A plush dog's trunk needs an inner body that holds its shape and shelters air hoses. This is the left half; a right half meets it at X = 0. Datum: floor between the front paws, X left, Y back, Z up, in mm.

- Coat, outside (Y: half width, Z range): -16: 36, 44-97; 20: 45, 39-97; 85: 42, 39-97; 116: 22, 54-79. Allow 1 to 2 for cloth and seams.
- Flat seats on the coat: neck at Z 97, and the whole back with it; legs at (26, 6, 54) facing (0.95, -0.25, -1) and (26, 86, 54) facing (0.95, 0.25, -1); tail at (0, 106, 87), facing back and 52° up, with a root seam 22 long across its middle.
- Chest fitting: 9 diameter along Y at Z 82.5, its flange ending at Y -20.5.
- Neck hose: 5 diameter, vertical at Y 12.
- Tail bladder: 18 wide, with a 12 mm fitting.
- A label's edge lies at Y 114.
- A child leans on the back with 100 N.
- At most 20 g; 100,000 a year.

The half has to fill the coat, yield to a hug and leave room for hoses. Soft polyurethane foam, moulded at 150 kg/m³, does that. A solid half would weigh about 30 g, so it is a shell with a 7 mm wall, at about half that weight.

The outside follows the coat about 2 mm under its surface. It is cut flat under the neck, legs and tail, so that the neck and leg seams lie on a firm seat. The tail's root seam spans the 22 mm opening under it, and only the coat carries it. The front ends at Y -20.5, against the chest fitting's flange, and the back at Y 114, clear of the label.

Three openings are shared with the right half. A 10 mm one passes the neck hose with room to move. A 9.2 mm one fits the chest fitting closely. A 22 mm one takes the tail's bladder and its fitting. Behind that one a full rim would thin to 0.6 mm, where it meets the flat back at Y 114, and would tear. So a round notch, 20 mm across, cuts the rim down to Z 75.5, where it is 3 mm thick. The right half needs the same notch.

The parting at X = 0 opens the whole chamber, so the halves can close round hoses that are already joined and tested. How far the back gives under 100 N is to be tested.

The model, in FreeCAD:

```python
"""Left trunk core."""

import math

import FreeCAD as App
import Part
from FreeCAD import Vector

CLOTH = 1  # knitted backing with its pile pressed flat
STITCH = 2  # spacing of the points that give a stuffed shape
BODY_ROWS = [  # from chest to rump: y, half width, bottom, top, fullness above and below, height of the widest line
    (-24, 12, 68, 94, 2, 2, 81),
    (-22, 26, 54, 98, 2.2, 2.1, 78),
    (-16, 36, 44, 101, 2.3, 2.2, 74),
    (-2, 44, 40, 103, 2.3, 2.4, 71),
    (20, 45, 39, 103, 2.3, 2.4, 70),
    (50, 44, 40, 100, 2.3, 2.4, 68),
    (85, 42, 39, 99, 2.3, 2.4, 67),
    (104, 36, 43, 95, 2.2, 2.3, 68),
    (116, 22, 54, 86, 2, 2, 70),
    (120, 5, 66, 76, 2, 2, 71),
]
FORELEG_ROWS = [(10, -17.5, 17.5, -17.5, 17.5), (11.3, -22.5, 21, -21, 21.5), (15, -26.5, 23.8, -24, 26), (20.5, -28, 24.8, -25, 28.5), (27, -27.5, 22, -21.5, 29), (35, -26.5, 16, -16.5, 29), (45, -26.5, 10.5, -14, 30), (54, -29, 8, -14.5, 32)]
NECK_Z, NECK_Y = 97, 12
TRACK, WHEELBASE, FRONT_Y = 78, 96, -2
HIP_SLOPE, HIP_RAKE, HIP_AT = 0.95, 0.25, (-13, 8)  # the face on which a leg is sewn to the body
TAIL_ROOT, TAIL_RISE = (0, 106, 87), 52
TAG_Z = 82.5
CHEST_Y = BODY_ROWS[0][0]
CORE_WALL, CORE_INSET = 7, 2  # the foam cores: their wall, and how deep they lie under the skin
LABEL = (14, 20, 0.5)
LABEL_Y = 124
HOSE_HOLE = 10  # by which a hose passes cloth or foam
TAIL_HOLE = 22
NOTCH_D, NOTCH_Z = 20, 75.5  # the notch behind the tail's opening, and its lowest point, where the wall is 3 thick
SOCKET_D = 9
SOCKET_FLANGE_T = 1.5
ANCHOR_T = 1
ROOM = 400  # larger than the whole body


def plane(origin, normal):
    """Z points along the normal, X to the right side of the body."""
    return App.Placement(Vector(*origin), App.Rotation(Vector(-1, 0, 0), Vector(0, 0, 0), Vector(*normal), "ZXY"))


def hip_plane(hind):
    """Z points from the body into the leg."""
    way = -1 if hind else 1
    origin = (TRACK / 2 + HIP_AT[0], FRONT_Y + WHEELBASE * hind + way * HIP_AT[1], FORELEG_ROWS[-1][0])
    return plane(origin, (HIP_SLOPE, -way * HIP_RAKE, -1))


TAIL_PLANE = plane(TAIL_ROOT, (0, math.cos(math.radians(TAIL_RISE)), math.sin(math.radians(TAIL_RISE))))
CHEST_PLANE = plane((0, CHEST_Y, TAG_Z), (0, -1, 0))


def moved(point, way, by):
    return (point[0] + way[0] * by, point[1] + way[1] * by, point[2] + way[2] * by)


def ease(t):
    t = min(max(t, 0), 1)
    return t * t * (3 - 2 * t)


def running(steps):
    """The running total of the steps, from 0."""
    ends = [0]
    for step in steps:
        ends.append(ends[-1] + step)
    return ends


def span_at(ends, s):
    """Index of the span between two ends in which s lies."""
    return min(sum(end <= s for end in ends), len(ends) - 1) - 1


def even(rows):
    """Rows at even steps, on curves that pass through the given ones and never overshoot them."""
    steps = [math.hypot(b[0] - a[0], max(abs(v - u) for u, v in zip(a[1:5], b[1:5]))) for a, b in zip(rows, rows[1:])]
    rates = [[(v - u) / h for u, v in zip(a, b)] for a, b, h in zip(rows, rows[1:], steps)]
    slopes = [rates[0], *([2 * p * q / (p + q) if p * q > 0 else 0 for p, q in zip(a, b)] for a, b in zip(rates, rates[1:])), rates[-1]]
    ends, count, out = running(steps), round(sum(steps) / STITCH), []
    for s in (i * ends[-1] / count for i in range(count + 1)):
        k = span_at(ends, s)
        t, h = (s - ends[k]) / steps[k], steps[k]
        out.append([a + (b - a) * ease(t) + h * t * (1 - t) * (p * (1 - t) - q * t) for a, b, p, q in zip(rows[k], rows[k + 1], slopes[k], slopes[k + 1])])
    return out


def spaced(line, count):
    """count + 1 points at even steps along a line of points."""
    run = running(math.dist(a, b) for a, b in zip(line, line[1:]))
    out = []
    for k in range(count + 1):
        s = run[-1] * k / count
        i = span_at(run, s)
        out.append(moved(line[i], moved(line[i + 1], line[i], -1), (s - run[i]) / (run[i + 1] - run[i])))
    return out


def outline_of(row, pose):
    """Points round a row (t, u0, u1, v0, v1, fullness above, fullness below, widest line); pose(u, v, t) puts each in its place."""
    t, u0, u1, v0, v1, above, below, mid = row
    outline = []
    for k in range(20, 381, 2):
        c, s = math.sin(math.radians(k)), -math.cos(math.radians(k))
        full, high = (above, v1 - mid) if s > 0 else (below, mid - v0)
        reach = (abs(c) ** full + abs(s) ** full) ** (-1 / full)
        outline.append(pose((u0 + u1) / 2 + (u1 - u0) / 2 * c * reach, mid + high * s * reach, t))
    return outline


WITHERS_PLANE = plane((0, 0, NECK_Z), (0, 0, 1))
NECK_PLANE = plane((0, NECK_Y, NECK_Z), (0, 0, 1))
FACES = [  # the flat faces that bound the trunk
    plane((0, CHEST_Y - (CORE_INSET - CLOTH - ANCHOR_T - SOCKET_FLANGE_T), TAG_Z), (0, -1, 0)),
    WITHERS_PLANE,
    hip_plane(False),
    hip_plane(True),
    TAIL_PLANE,
    plane((0, LABEL_Y - LABEL[1] / 2 + CORE_INSET, 0), (0, 1, 0)),
]


def core_body(depth):
    """The left half of the trunk, so deep under its skin."""
    rows = BODY_ROWS
    low = (-max(row[1] for row in rows), rows[0][0], min(row[2] for row in rows))
    high = (max(row[1] for row in rows), rows[-1][0], max(row[3] for row in rows))

    def sunk(point):
        return tuple(v + depth * (a + b - 2 * v) / (b - a) for v, a, b in zip(point, low, high))

    steps = even([(y, -half, half, *rest) for y, half, *rest in rows])
    sections = []
    for k in range(21):
        row = steps[round(k * (len(steps) - 1) / 20)]
        points = spaced(outline_of(row, lambda u, v, t: sunk((-u, t, v))), 24)[:-1]
        curve = Part.BSplineCurve()
        curve.interpolate(Points=[Vector(*p) for p in points], PeriodicFlag=True, Parameters=[float(i) for i in range(25)])
        sections.append(Part.Wire([curve.toShape()]))
    body = Part.makeLoft(sections, True, False, False, 8)
    body = body.common(Part.makeBox(ROOM, ROOM, ROOM, Vector(0, -ROOM / 2, -ROOM / 2)))
    for face in FACES:
        beyond = Part.makeBox(ROOM, ROOM, ROOM, Vector(-ROOM / 2, -ROOM / 2, -depth))
        body = body.cut(beyond.transformed(face.toMatrix()))
    return body


def hole(place, radius, length):
    """A cylinder centred on a plane's origin."""
    return Part.makeCylinder(radius, length, Vector(0, 0, -length / 2)).transformed(place.toMatrix())


def core_openings():
    """For the neck's hose, the chest socket and the tail's bladder."""
    through = 3 * CORE_WALL
    # The notch runs backward from inside the tail's opening, and takes away a rim too thin to last
    notch_plane = plane((0, TAIL_ROOT[1], NOTCH_Z + NOTCH_D / 2), (0, 1, 0))
    notch = Part.makeCylinder(NOTCH_D / 2, through).transformed(notch_plane.toMatrix())
    return [
        hole(NECK_PLANE, HOSE_HOLE / 2, through),
        hole(CHEST_PLANE, SOCKET_D / 2 + 0.1, 2 * through),
        hole(TAIL_PLANE, TAIL_HOLE / 2, through),
        notch,
    ]


outside, room, openings = core_body(CORE_INSET), core_body(CORE_INSET + CORE_WALL), core_openings()
core = outside.cut(room)
for opening in openings:
    core = core.cut(opening)

result = core.removeSplitter()
Part.show(result)
```
